This beam carries the flat deck of a 2 t rail cart between two upright webs that stand 1,490 mm apart. The deck's underside lies 120 mm above the beam's underside, which rests on bearers near both ends. In the worst case one beam takes the whole 19.6 kN at mid-span. Two cable bundles pass through it in rubber grommets for 40 mm holes, 250 mm either side of the middle and 38 mm above the underside. Batteries stand below, and their charging gas must pass from bay to bay close under the deck without being trapped. We need 90 a year.

The beam has to be stiff in height and easy to pierce. A 120 x 55 x 6 channel in S235, sawn to 1,490 mm, fills the height and needs no tooling.

With 19.6 kN at mid-span the moment is 19.6 x 1.49 / 4 = 7.3 kN m. On a section modulus of 46,300 mm3 that is 158 MPa, against a yield of 235.

The two 40 mm cable holes go through the web where the bundles pass. Six 30 mm holes at 250 mm pitch let the gas through. Their upper edges lie 2 mm under the top flange, which is 8 mm under the deck. Gas can stand above them only in that 8 mm layer, and hydrogen mixes out of so thin a layer within seconds. None is at mid-span. At the nearest pair, 125 mm off the middle, the lower moment and the weakened web give about 162 MPa, so the holes cost almost no strength.

The model, in CadQuery:

```python
"""Deck beam, drawn lying along Z from its mid-length; +X is up, from mid-height. DECK_Z, BEAM_Z, WAY_Z and GAS_WAY_Z are heights in the cart, where the beam's underside is at BEAM_Z."""

import cadquery as cq

DECK_Z = 490
DECK_T = 8
UNDER_DECK = DECK_Z - DECK_T
WELL_X = 745
BEAM_Z = 362
CHANNEL = (UNDER_DECK - BEAM_Z, 55, 6)
WAY_D, WAY_X, WAY_Z = 40, 250, 400  # cable ways in the deck beams
GAS_WAY_D, GAS_WAY_X, GAS_WAY_Z = 30, range(-625, 626, 250), 459  # charging gas passes through these from bay to bay

BEAM_HOLES = [(d, z - BEAM_Z - CHANNEL[0] / 2, x) for d, z, places in ((WAY_D, WAY_Z, (-WAY_X, WAY_X)), (GAS_WAY_D, GAS_WAY_Z, GAS_WAY_X)) for x in places]

w, h, wall = CHANNEL
beam = (
    cq.Workplane("XY")
    .box(w, h, 2 * WELL_X, centered=(True, False, True))
    .cut(
        cq.Workplane("XY", origin=(0, wall, 0))
        .box(w - 2 * wall, h, 2 * WELL_X, centered=(True, False, True))
    )
)
for d, across, along in BEAM_HOLES:
    beam = beam.cut(cq.Workplane("XZ").center(across, along).circle(d / 2).extrude(-wall))

result = beam
```
